- Carries a robot's arms, neck, screen and one circuit board on the front of its column.
- Datum: centre line and floor; points are (x, height) in mm, mirrored left and right.
- Column: 40 wide, front flat over the middle 20, M5 threads at 960, 1,095 and 1,130.
- Shoulder housings: M5 at (142, 1,181) and (135.5, 1,152).
- Motor brackets: M4 at (67, 1,138) and (61.5, 1,111); they must slide 5 mm, 12° off vertical, to tension a belt.
- Neck shelf: M4 at (62, 1,165). Screen brackets: M4 at (37.5, 1,050) and (37.5, 1,076).
- Chest back: M4 screws from behind at (92, 1,012) and (96, 1,085).
- Chest front: a driver must pass the beam from behind at (38, 1,165), to M4 screws in front of it.
- Board: 150 × 86, centred at 983, 7 mm off the beam.
- Wiring: tied at (70, 1,062), (30, 1,110) and (46, 1,132).
- Load: 36 N m about each shoulder's axis.
- Shell inside: ±100 at 975, ±160 at 1,190.
- 100 a year.

The parts that bear on it lie flat against its front or its back, so the beam can be a flat plate, and their positions to each other come from a single laser cut. Aluminium 5052-H32, 4.76 mm thick, keeps this high-mounted piece light.

A pulled arm twists the plate between its shoulder and the column. At the housing's inner edge the plate is 93 mm high: 3 × 36 N m / (93 × 4.76²) gives about 51 MPa of shear, under half of what the alloy bears.

The outline widens from 168 mm at the bottom to 302 mm at the shoulders, which follows the shell inside. The top edge has a 100 mm wide notch in the middle, through which a driver reaches the chest front's screws.

The motor brackets get slots tilted by 12°, in which they slide to tension the belt. The chest back's screws go into M4 threads in the plate itself, with nearly seven turns. The board stands on pressed standoffs, and pairs of slots take cable ties.

The model, in CadQuery:

```python
"""Shoulder beam."""

import math
import cadquery as cq

SIDES = (1, -1)
PLATE = 4.76
CLEAR = {3: 3.4, 4: 4.5, 5: 5.5, 6: 6.6, 8: 9}
STANDOFF_HOLE = {3: 4.2, 4: 7.1}
BEAM_TIES = {"lower": (70, 1062), "inner": (30, 1110), "upper": (46, 1132)}
CHEST_POSTS = {"Lower": (1012, 92), "Upper": (1085, 96)}  # z and x of the screws that hold the back of the chest
BODY_BOARD = (150, 86)
BODY_BOARD_Z = 983
COLUMN_SCREWS = {"beam": (960, 1095, 1130)}
VESA = 75
SCREEN_FEET = (1050, 1076)
SHOULDER_X, SHOULDER_Z, SHOULDER_TILT = 168, 1160, 12
HOUSING_A = -48
HOUSING_BOLT = (18, 15)
STEPPER_Z = -56
STEPPER_A = -78
STEPPER_FEET = (16, 14)
SHELF_Z = 1186
SHELF_HOLE = 21
SHELF_BOLT_X = 62


def both_sides(points):
    """A line given for +x, run from -x to +x."""
    return [(-x, y) for x, y in points[::-1]] + points


def board_holes(size, x=0, y=0):
    return [(x + i * (size[0] / 2 - 5), y + j * (size[1] / 2 - 5)) for i in (-1, 0, 1) for j in SIDES]


def on_beam(a, z, side):
    """x and z of a point of the shoulder drive."""
    tilt = math.radians(SHOULDER_TILT)
    return (
        side * (SHOULDER_X + a * math.cos(tilt) + z * math.sin(tilt)),
        SHOULDER_Z - a * math.sin(tilt) + z * math.cos(tilt),
    )


def tie_slots(points, t):
    """Centres of two slots at each point, which leave a bridge for a cable tie."""
    return [(x + s * math.ceil(t), z) for x, z in points for s in SIDES]


def shoulder_beam():
    """In the robot's x and z, its height, which is y here; the thickness runs forward from the column."""
    outline = both_sides([(84, 934), (101, 1005), (110, 1080), (145, 1142), (151, 1190), (118, 1193), (74, 1178), (50, 1178), (50, 1150)])
    beam = (
        cq.Workplane("XY")
        .polyline(outline)
        .close()
        .extrude(PLATE)
        .edges("|Z")
        .fillet(4)
        .faces(">Z")
        .workplane(origin=(0, 0, 0))
        .pushPoints([(0, z) for z in COLUMN_SCREWS["beam"]])
        .hole(CLEAR[5])
        .pushPoints(board_holes(BODY_BOARD, 0, BODY_BOARD_Z))
        .hole(STANDOFF_HOLE[3])
    )
    for s in SIDES:
        beam = (
            beam.pushPoints([on_beam(HOUSING_A + HOUSING_BOLT[0], v * HOUSING_BOLT[1], s) for v in SIDES])
            .hole(CLEAR[5])
            # slots that tension the belt
            .pushPoints([on_beam(STEPPER_A - STEPPER_FEET[0], STEPPER_Z + v * STEPPER_FEET[1], s) for v in SIDES])
            .slot2D(5 + CLEAR[4], CLEAR[4], 90 - s * SHOULDER_TILT)
            .cutThruAll()
            .pushPoints([(s * SHELF_BOLT_X, SHELF_Z - SHELF_HOLE)] + [(s * VESA / 2, z) for z in SCREEN_FEET])
            .hole(CLEAR[4] + 0.3)
            .pushPoints([(s * x, z) for z, x in CHEST_POSTS.values()])
            .hole(4)
            .pushPoints(tie_slots([(s * x, z) for x, z in BEAM_TIES.values()], PLATE))
            .slot2D(5 + math.ceil(PLATE), math.ceil(PLATE), 90)
            .cutThruAll()
        )
    return beam


result = shoulder_beam()
```
